Inside the base of a laser cutting machine, an upright wall separates the fume and scrap chamber from the bay with gas, air and oil units. It also props the deck. 200 are needed a year.

Datum: top of the floor plate (z 0) and the middle between the end walls (y 0, front positive), in mm.

- End walls are 1400 apart; the deck's underside is at z 440.
- Granite bed, axes and gantry, 860 kg together, stand on the deck. Assume this wall carries them alone.
- Chamber side: angle runners for the scrap drawer at z 90 and 204, y -630 to 520, and a track roller at y -650, z 85, on an M10 stud with 23 of thread.
- Bay side: an oil pump on M6 screws at y 441.5 and 638.5, z 315, and an air valve unit on M6 at y 138 and 262, z 280.
- Cable bundles of 17, 15 and 13 and two cables of 3.5 cross to the opposite bay. They must stay out of the fume, so they pass in front of a bulkhead whose front face is at y 545.

The wall has to fill a gap of 1400 x 440 mm and hold threads on both sides. A plain plate of S235 does that; it is cut, drilled and tapped flat, then welded in, relieved and painted with the base.

The roller sets the thickness. Its stud has 23 mm of thread, so in 25 mm of plate it is held over its full length and does not come out in the bay. For the deck's load this is ample: as a beam on its ends, 8440 N x 1400 / 4 over 25 x 440² / 6 mm³ gives 3.7 MPa.

The cable passage is 100 x 60 mm with 20 mm corners. It spans y 570 to 670, between bulkhead and front wall, so the bundles never enter the chamber. Near the wall's end the bending moment is small as well.

Pump and valve unit get M6 threads straight in the plate, which saves brackets.

The model, in OpenSCAD:

```openscad
// Right partition.

$fn = 96;

BASE_Y = 725;
BASE_TOP = 710;
PLATE = 25;
DECK_T = 30;
FLOOR = 240;
INNER_Y = BASE_Y - PLATE;
DECK_Z = BASE_TOP - DECK_T;
BULKHEAD_Y = 520;
RUNNER_Z = 330;
RUNNER_L = 1150;
SKID_T = 6;
ROLLER_D = 22;
ROLLER_Y = BULKHEAD_Y - RUNNER_L - 20;
ROLLER_Z = RUNNER_Z + SKID_T - ROLLER_D / 2;
// [y, z] of each mount, and of its holes from there
OIL_PUMP_AT = [540, 320];
OIL_PUMP_HOLES = [[-98.5, 235], [98.5, 235]];
ISLAND_AT = [200, 520];
ISLAND_HOLES = [[-62, 0], [62, 0]];

module rounded(u, v, r) {
    translate([u[0] + r, v[0] + r])
        offset(r = r)
            square([u[1] - u[0] - 2 * r, v[1] - v[0] - 2 * r]);
}

module holes(places, d) {
    for (p = places)
        translate(p)
            circle(d = d);
}

// Side view: y to the right, z up from the floor
module partition() {
    difference() {
        translate([-INNER_Y, 0])
            square([2 * INNER_Y, DECK_Z - FLOOR]);
        rounded([570, 670], [30, 90], 20);  // cable passage
        holes([[ROLLER_Y, ROLLER_Z - FLOOR]], 10);
    }
}

rotate([90, 0, 90])
    linear_extrude(height = PLATE, center = true)
        difference() {
            partition();
            translate(OIL_PUMP_AT - [0, FLOOR])
                holes(OIL_PUMP_HOLES, 6);
            translate(ISLAND_AT - [0, FLOOR])
                holes(ISLAND_HOLES, 6);
        }
```
